Two launch motors hang in plain sight under the front of our shuttle launcher, and each needs a dark cover round its plated can. The can is 45 mm in diameter and 97 mm long, measured down from its mounting face. Its lead comes out radially 12 mm below that face and is about 3.5 mm thick. The motor is already bolted up and wired when the cover goes on from below.

The motors swing with the head and pass close to the body, so stay within 52 mm diameter. The cover carries no load beyond knocks in a sports hall. Two per machine, 4,000 a year.

The cover has one section along its whole length, so it needs no mould: I saw it from extruded ABS tube, 48 mm outside. The bore of 45.2 mm leaves 0.1 mm all round for glue, and the wall is 1.4 mm, enough for a piece that the motor backs everywhere.

At 94 mm it stops 3 mm short of the can's end, so length tolerance never leaves it hanging over.

The lead is already connected, so a plain hole wouldn't do. A 6 mm slot runs in from the upper rim and ends round, centred 12 mm down. The sleeve slides up over the lead and stops at the mounting face. Being glued, it is replaced together with its motor.

The part in OpenSCAD (millimetres):

```openscad
/* Motor sleeve. */

$fn = 192;

MOTOR_D = 45;
SLEEVE_D = 48;
SLEEVE_L = 94;
SLEEVE_BORE = MOTOR_D + 0.2;
SLEEVE_SLOT = [6, -12];  // width, z of the centre of its round end

eps = 0.01;

module slot_profile() {
    hull()
        for (z = [SLEEVE_SLOT[1], 1])
            translate([0, z])
                circle(d = SLEEVE_SLOT[0]);
}

module sleeve() {
    difference() {
        translate([0, 0, -SLEEVE_L])
            cylinder(d = SLEEVE_D, h = SLEEVE_L);

        translate([0, 0, -SLEEVE_L - eps])
            cylinder(d = SLEEVE_BORE, h = SLEEVE_L + 2 * eps);

        // open to the rim, so that it slides over the motor's lead
        rotate([90, 0, -90])
            linear_extrude(height = SLEEVE_D)
                slot_profile();
    }
}

sleeve();
```
